- Job: the inner bone of a robot finger, between knuckle and middle joint. Forty a year, dry indoor use.
- Datum: knuckle axis; y along the finger, z to the palm side, x across.
- Knuckle: a 3 mm pin in a fork with an 8.5 mm gap, whose cheeks reach to y 6.84. The segment turns 0 to 90° toward the palm.
- A fixed 2 mm pin crosses that gap at y 4.24, z -2.65. It may serve as the open stop.
- Tendon: 0.8 mm cord arriving at z 6, pulling up to 89 N. It ends in an eye on a 2 mm pin.
- Middle joint: a 3 mm pin at y 31, through the outer segment's 8 mm tongue, which also turns 90°. The tongue widens into that segment's body 5.5 mm from the pin.
- A link 1 mm thick and 2.4 mm wide, with 4.4 mm eyes, runs at x -2.1 from the fixed pin to y 33.9, z 4.1.
- A 3.9 mm return spring at x 0.6 pulls 5.9 N on a 2 mm post at y 9.5, at the height z -2, and is hooked on from the back.
- The next finger is 20 mm away; stay within 16 mm of width.

The segment is a pulley, a lever and a housing in one, with slots on several sides. At forty a year I print it in PA12 and ream the pin holes.

The root is an 8 mm tongue, 0.25 mm clear of the fork on each side. Its groove has a floor radius of 5.6 mm, which puts the cord's centre at 6 mm. The pulley runs round to 110°, past the 90° point where the cord leaves an open finger. The eye's pin bears on 6.6 mm of nylon: 89 / (6.6 x 2) = 6.7 MPa.

Beyond the root the part widens to 12 mm and becomes an open channel. A bridge joins the cheeks up to y 15; from there a fork with 1.75 mm cheeks takes the outer tongue. The link gets a 1.4 mm slot, and the spring's room is open at the back for hooking. The neck beside the pulley lands on the fixed pin as the open stop. The knuckle hole is 3.07 mm to run free; the fork's is 2.98 mm to grip its pin.

CAD program (build123d, mm):

```python
"""First segment."""

import math
from build123d import *

PLAY = 0.25
PRESS = 0.02
RUN = 0.07
LEAD_IN = 0.3
SKIM = 0.01  # the reamed holes are drawn this much under their finished diameter
CORD_D = 0.8
PULLEY_R = 6
FLANGE_R = 6.7
GROOVE_W = 1.4
TENDON_ANGLE, EYE_R = 15, 1.9  # the place of the tendon's pin on the pulley, and the room for its eye
FINGER_W = 12
TONGUE_W = 8
FORK_W = TONGUE_W + 2 * PLAY
FIRST_L, FIRST_H, FIRST_END, HUB_R, SHOULDER = 31, 5, 4.2, 3.7, 7.5
BRIDGE = (15, 1.7)  # where the bridge between a first segment's cheeks ends, and the roof of the link's way there
PIVOT_D = 3
LINK_PIN_D = 2
LINK_T = 1
LINK_X = -2.1
LINK_SLOT = (LINK_X - LINK_T / 2 - 0.2, LINK_X + LINK_T / 2 + 0.2)
SPRING_D = 3.9
SPRING_X = 0.6
ANCHOR = (9.5, -2)
SPRING_ROOM = (LINK_SLOT[1], SPRING_X + SPRING_D / 2 + PLAY)
ANCHOR_HEAD_D = 4
ANCHOR_D = 2
THUMB_PULLEY_R = 8
THUMB_TENDON_ANGLE = 50
RIM_W = 3.6
EYE_LUG_R = 2.5
LOW = (Align.CENTER, Align.CENTER, Align.MIN)
ALONG_X = Rot(0, 90, 0)


def polar(r, angle):
    return r * math.cos(math.radians(angle)), r * math.sin(math.radians(angle))


TENDON_PIN = polar(PULLEY_R, TENDON_ANGLE)
THUMB_RIM_R = THUMB_PULLEY_R + FLANGE_R - PULLEY_R - 0.1


def block(x, y, z, mode=Mode.ADD):
    """A box between three pairs of bounds."""
    with Locations((sum(x) / 2, sum(y) / 2, sum(z) / 2)):
        Box(abs(x[1] - x[0]), abs(y[1] - y[0]), abs(z[1] - z[0]), mode=mode)


def bore(place, d, depth, lead_in=0.0):
    """A hole from place along its +z, with a chamfer at its mouth."""
    with Locations(place):
        Cylinder(d / 2, depth, align=LOW, mode=Mode.SUBTRACT)
        if lead_in:
            Cone(d / 2 + lead_in, d / 2, lead_in, align=LOW, mode=Mode.SUBTRACT)


def pin_hole(at, d, width):
    """A hole across a digit at (y, z), entered from the -x side."""
    bore(Pos(-width / 2, *at) * ALONG_X, d - SKIM, width, LEAD_IN)


def outline(points, plane=Plane.YZ, radius=0.0):
    with BuildSketch(plane) as profile:
        with BuildLine():
            FilletPolyline(*points, radius=radius, close=True) if radius else Polyline(*points, close=True)
        make_face()
    return profile.sketch


def wrapped(discs, plane=Plane.YZ):
    """The outline of a band drawn round discs (y, z, radius), listed anticlockwise."""
    normals = []
    for (y0, z0, r0), (y1, z1, r1) in zip(discs, discs[1:] + discs[:1]):
        normals.append(math.degrees(math.atan2(z1 - z0, y1 - y0) - math.acos((r0 - r1) / math.hypot(y1 - y0, z1 - z0))))
    rim = lambda disc, angle: Vector(disc[:2]) + Vector(polar(disc[2], angle))
    with BuildSketch(plane) as profile:
        with BuildLine():
            for k, disc in enumerate(discs):
                before, after = normals[k - 1], normals[k]
                ThreePointArc(rim(disc, before), rim(disc, before + (after - before) % 360 / 2), rim(disc, after))
                Line(rim(disc, after), rim(discs[(k + 1) % len(discs)], after))
        make_face()
    return profile.sketch


def across(sketch, x0, x1, mode=Mode.ADD):
    """Extrudes a side outline from x0 to x1."""
    extrude(Pos(x0, 0, 0) * sketch, amount=x1 - x0, dir=(1, 0, 0), mode=mode)


wrap = 110
belly = FIRST_H
pulley = PULLEY_R
pin = TENDON_PIN
hook = None
bridge = BRIDGE

half, tongue = FINGER_W / 2, TONGUE_W / 2
with BuildPart() as segment:
    with BuildSketch(Plane.YZ):
        Circle(FLANGE_R)
        Polygon((0, 0), polar(20, 0), polar(20, wrap / 2), polar(20, wrap), align=None, mode=Mode.INTERSECT)
        Circle(HUB_R)
        Polygon((0, 0), (3.3, -1.2), (5.2, -1.8), (SHOULDER, -FIRST_H), (SHOULDER, FIRST_H), (0, FIRST_H), align=None)  # the neck stops on the link's pin
    extrude(amount=tongue, both=True)
    across(wrapped([(SHOULDER + 1, 1 - FIRST_H, 1), (FIRST_L, 0, FIRST_END), (SHOULDER + 1, FIRST_H - 1, 1)]), -half, half)
    chamfer(segment.faces().filter_by(Axis.X).group_by(Axis.X)[0].edges() + segment.faces().filter_by(Axis.X).group_by(Axis.X)[-1].edges(), 0.6)
    block((-tongue, tongue), (SHOULDER, SHOULDER + 1), (-FIRST_H, FIRST_H))
    if pulley > PULLEY_R:  # this branch and the next two shape the thumb's larger segment, and are skipped here
        with BuildSketch(Plane.YZ):
            Circle(THUMB_RIM_R)
            Polygon((0, 0), polar(20, THUMB_TENDON_ANGLE), polar(20, wrap), align=None, mode=Mode.INTERSECT)
        extrude(amount=RIM_W / 2, both=True)
        across(wrapped([(SHOULDER, 3, 1), (SHOULDER, belly - 1.5, 1), (*pin, EYE_LUG_R)]), -tongue, tongue)
    if belly > FIRST_H:
        across(outline([(SHOULDER, 3), (FIRST_L - 8, 3), (FIRST_L - 8, FIRST_END), (SHOULDER, belly)]), 0.6 - half, half - 0.6)
        bore(Pos(SPRING_X, ANCHOR[0] + 0.3, FIRST_H), ANCHOR_HEAD_D + 1, belly)
        block((-GROOVE_W / 2, GROOVE_W / 2), (pin[0], ANCHOR[0]), (FIRST_H, belly), Mode.SUBTRACT)
    if hook:
        across(outline(hook, radius=0.5), tongue, half - 0.6)
    block((-FORK_W / 2, FORK_W / 2), (bridge[0], FIRST_L + FIRST_H), (-belly - 1, belly + 1), Mode.SUBTRACT)
    across(outline([(-5, -6), (bridge[0], -6), bridge, (6.5, -0.4), (0, 0), (-5, 0)]), *LINK_SLOT, Mode.SUBTRACT)  # the link's way
    block(SPRING_ROOM, (ANCHOR[0] - 1.4, bridge[0]), (-6, 0.4), Mode.SUBTRACT)  # the spring's room is open at the back, where its loop is hooked on
    with BuildSketch(Plane.YZ):  # the tendon's groove is open outward all round, and ends in the room for its eye
        Polygon((0, 0), pin, (pin[0] + EYE_R, pin[1]), (pin[0] + EYE_R, 10), (-10, 10), (-10, 0), align=None)
        Circle(pulley - CORD_D / 2, mode=Mode.SUBTRACT)
        with Locations(pin):
            Circle(EYE_R)
    extrude(amount=GROOVE_W / 2, both=True, mode=Mode.SUBTRACT)
    pin_hole(pin, LINK_PIN_D - PRESS, TONGUE_W)
    pin_hole((0, 0), PIVOT_D + RUN, TONGUE_W)
    pin_hole((FIRST_L, 0), PIVOT_D - PRESS, FINGER_W)
    bore(Pos(SPRING_X, ANCHOR[0], FIRST_H) * Rot(180, 0, 0), ANCHOR_D - PRESS - SKIM, FIRST_H, LEAD_IN)

result = segment.part
```
